- First piece of a robot's wrist: it joins a reducer's turning output to an upright side plate.
- Datum: the output's end face and axis.
- Output: 76 mm outside diameter to centre on; twelve M4 threads on a 57 mm circle. A 35 mm hollow shaft turns faster inside it and stands 1 mm proud.
- Fixed reducer body round the output: 90 mm across, ending 4 mm below the datum. Beyond it a fixed cover ends 7 mm below.
- Side plate: 115 mm wide and 12.7 mm thick, parallel to the axis, its near face 78 mm away. Its lower edge is 9.7 mm above the datum, and it is welded on.
- Load: 93 N m bending in any direction, 67 N m about the axis.
- Weather: rain and dust. Need: 100 a year.

A flat plate does this job. I laser-cut it from 12.7 mm 6061-T6, and mill the seat and screw holes after welding, when the metal has finished moving.

A recess 3 mm deep and 76.04 mm across centres the plate on the output. The rim round it hangs 3 mm below the output's face and runs 1 mm above the fixed body. Under the screw heads 9.7 mm remains. The centre hole is 39 mm, 2 mm clear of the hollow shaft all round. A ribbed rubber plug, pressed into it from above, keeps rain and dust out of the shaft.

In outline, a 45 mm radius round the reducer widens along straight sides to the full 115 mm of the side plate. The foot runs 6 mm past that plate, to give the outer weld a ledge.

The worst bending crosses the plate at the screw nearest the side plate. It is about 101 mm wide there, but the recess thins the middle 50 mm to 9.7 mm and the screw hole takes 4.5 mm: 93 N m over 1.84 cm³ is 51 MPa, about half the yield of 6061 near a weld.

CAD program (build123d, mm):

```python
"""Wrist foot."""

import math
from dataclasses import dataclass
from build123d import *

def sin(degrees):
    return math.sin(math.radians(degrees))


def cos(degrees):
    return math.cos(math.radians(degrees))


def ring(d, count, start=0):
    """Points on a bolt circle."""
    return [(d / 2 * cos(start + 360 * k / count), d / 2 * sin(start + 360 * k / count)) for k in range(count)]


def corners(x, y):
    return [(a, b) for a in (-x, x) for b in (-y, y)]


THICK_PLATE = 12.7
CLEAR = {3: 3.4, 4: 4.5, 5: 5.5, 6: 6.6, 8: 9, 10: 11}  # clearance holes
WITNESS_D, WITNESS_DEPTH = 2.5, 1.5  # a dot on each link of an arm joint; the two meet at its zero
PILOT = 3
TIE_ANGLE = 40
BRAKE_PILOT = 2


@dataclass(frozen=True)
class Joint:
    """One size of rotary joint. The reducer's flange seats on z = 0, its output looks up, and the motor hangs below."""
    name: str
    size: int
    ratio: int
    flange_d: float
    flange_t: float
    flange_bolts: tuple  # circle, count, thread
    body_d: float
    body_depth: float
    out_d: float
    out_z: float
    out_bolts: tuple
    shaft_d: float
    bore: float
    in_d: float
    in_z: float
    in_bolts: tuple
    stator_d: float
    stack: float
    winding: float
    rim: float
    gap_d: float
    rotor_bore: float
    hub_length: float
    bearing: tuple  # bore, outside, width
    brake_d: float
    brake_length: float
    brake_bore: float
    brake_bolts: tuple
    key: tuple  # width, length
    seat_t: float
    neck_d: float
    case_d: float
    cap: str
    cap_d: float
    cap_bore: float
    tie_r: float
    tie_thread: int
    lead_d: float

    @property
    def rotor_z(self):
        return self.in_z - self.hub_length + 0.5

    @property
    def in_grip(self):
        return min(self.hub_length, 31)

    @property
    def stack_z(self):
        return self.rotor_z + 2

    @property
    def floor_z(self):
        return self.stack_z - self.winding - 4

    @property
    def back_z(self):
        return self.floor_z - 11

    @property
    def brake_z(self):
        return self.back_z + BRAKE_PILOT

    @property
    def key_z(self):
        return self.brake_z - 5 - self.key[1] / 2

    @property
    def tail_z(self):
        return self.brake_z - self.brake_length

    @property
    def end_z(self):
        return self.tail_z - 32

    @property
    def lead_hole(self):
        return self.lead_d + 0.5

    @property
    def ties(self):
        return corners(self.tie_r * cos(TIE_ANGLE), self.tie_r * sin(TIE_ANGLE))


WRIST = Joint("Wrist", 25, 160, flange_d=115, flange_t=9, flange_bolts=(102, 12, 4), body_d=90, body_depth=27.5, out_d=76, out_z=21, out_bolts=(57, 12, 4),
              shaft_d=35, bore=29, in_d=42, in_z=-33.5, in_bolts=(35.5, 6, 3), stator_d=70, stack=10, winding=5, rim=1, gap_d=51, rotor_bore=40, hub_length=16,
              bearing=(10, 22, 6), brake_d=46, brake_length=28, brake_bore=8, brake_bolts=(39, 3, 3), key=(2, 8),
              seat_t=5, neck_d=94, case_d=77, cap="Wrist cap", cap_d=67, cap_bore=62, tie_r=25.5, tie_thread=3, lead_d=3)
SHAFT_ROOM = 4
PITCH_OFFSET = 52
CHEEK_X = PITCH_OFFSET + WRIST.out_z + WRIST.seat_t
UP = (Align.CENTER, Align.CENTER, Align.MIN)
DOWN = (Align.CENTER, Align.CENTER, Align.MAX)
CUT = Mode.SUBTRACT


def level(z):
    return Plane.XY.offset(z)


def disc(d, z0, z1, mode=Mode.ADD, at=((0, 0),)):
    """A round step or bore between two heights."""
    with Locations(*[(x, y, min(z0, z1)) for x, y in at]):
        Cylinder(d / 2, abs(z1 - z0), align=UP, mode=mode)


def drill(face, points, d, depth):
    """Holes that go in from a plane."""
    with Locations(*[face.location * Pos(*p) for p in points]):
        Cylinder(d / 2, depth, align=DOWN, mode=CUT)


def witness(radius, angle, z, centre=(0, 0)):
    """A zero mark in a rim."""
    drill(Plane((centre[0] + radius * cos(angle), centre[1] + radius * sin(angle), z), z_dir=(cos(angle), sin(angle), 0)), [(0, 0)], WITNESS_D, WITNESS_DEPTH)


def break_rims(builder, size, *rims):
    """Chamfers the circles given as (diameter, height)."""
    circles = builder.edges().filter_by(GeomType.CIRCLE)
    chamfer([e for e in circles if any(abs(2 * e.radius - d) < 1e-3 and abs(e.arc_center.Z - z) < 1e-3 for d, z in rims)], size)


def output_seat(j, thickness):
    """Pilot, screw holes and shaft hole of a plate that lies on a reducer's output at z = 0."""
    disc(j.out_d + 0.04, -PILOT, 0, CUT)
    disc(j.shaft_d + SHAFT_ROOM, 0, thickness, CUT)
    disc(CLEAR[j.out_bolts[2]], 0, thickness, CUT, ring(*j.out_bolts[:2]))


def tangent(point, centre, radius, side):
    """Where a line from point touches a circle, on its left (1) or right (-1)."""
    dx, dy = point[0] - centre[0], point[1] - centre[1]
    angle = math.degrees(math.atan2(dy, dx) - side * math.acos(radius / math.hypot(dx, dy)))
    return centre[0] + radius * cos(angle), centre[1] + radius * sin(angle)


half, end, r = WRIST.flange_d / 2, CHEEK_X + THICK_PLATE + 6, WRIST.body_d / 2
touch = tangent((CHEEK_X - 10, half), (0, 0), r, -1)
with BuildPart() as foot:
    with BuildSketch(level(-PILOT)):
        with BuildLine():
            Polyline((touch[0], -touch[1]), (CHEEK_X - 10, -half), (end, -half), (end, half), (CHEEK_X - 10, half), touch)
            ThreePointArc(touch, (-r, 0), (touch[0], -touch[1]))
        make_face()
    extrude(amount=THICK_PLATE)
    output_seat(WRIST, THICK_PLATE)
    break_rims(foot, 0.5, (WRIST.out_d + 0.04, -PILOT))
    witness(r, 180, PILOT)

result = foot.part
```
